A ring-shaped current transformer sits round the live input rod of an RF match box. Please design the insulator that centres it and keeps it off the rod and its solder pad. The rod is 6 mm thick and carries 13.56 MHz at up to 632 V peak.

Distances start at the face of the sensor board, which the rod passes at right angles. A solder fillet under 0.8 mm high and wide surrounds the rod there. The transformer is 17 mm across and 6 mm thick, with an 8.5 mm bore. Its two 0.7 mm pins are 3 mm either side of the rod's axis and 6.5 mm below it. They stick out 4.5 mm and must pass through the 1.6 mm board.

An earthed shield with a 14 mm hole lies from 8 to 9 mm, and a live strap begins at 14.4 mm. Room air, 300 a year.

The insulator sits in a strong RF field, so I choose PTFE for its very low loss. At 300 a year it is turned from rod.

It is a flanged sleeve. The 6.1 mm bore slides over the rod, and the 8.4 mm outside centres the transformer with 0.1 mm of play. The wall between them is 1.15 mm. At 632 V that is 632/1.15 = 550 V/mm, which is low for PTFE.

The flange holds the transformer 1.5 mm off the live pad and still lets its pins come 1.4 mm through the board. At 12 mm across, it passes 0.8 mm clear of the pins. A shallow countersink, 8 mm wide at the board, makes room for the solder, so the flange sits flat.

The sleeve is 11 mm long. It covers the rod right through the earthed shield and 2 mm beyond, and ends 3.4 mm before the strap.

CAD program (FreeCAD, mm):

```python
"""Pickup sleeve. Centres the pickup coil and keeps it off the live rod and its pad."""

import FreeCAD as App
import Part
from FreeCAD import Vector

SLEEVE_D = 8.4
SLEEVE_RIM = 12
SLEEVE_L = 11
SLEEVE_FLANGE = 1.5
ROD_D = 6

bore = ROD_D + 0.1
sink = ROD_D + 2

flange = Part.makeCylinder(SLEEVE_RIM / 2, SLEEVE_FLANGE)
sleeve = Part.makeCylinder(SLEEVE_D / 2, SLEEVE_L - SLEEVE_FLANGE, Vector(0, 0, SLEEVE_FLANGE))
bush = flange.fuse(sleeve).removeSplitter()
bush = bush.cut(Part.makeCylinder(bore / 2, SLEEVE_L + 2, Vector(0, 0, -1)))
bush = bush.cut(Part.makeCone(sink / 2, bore / 2, (sink - bore) / 2))  # over the solder

result = bush
Part.show(result)
```
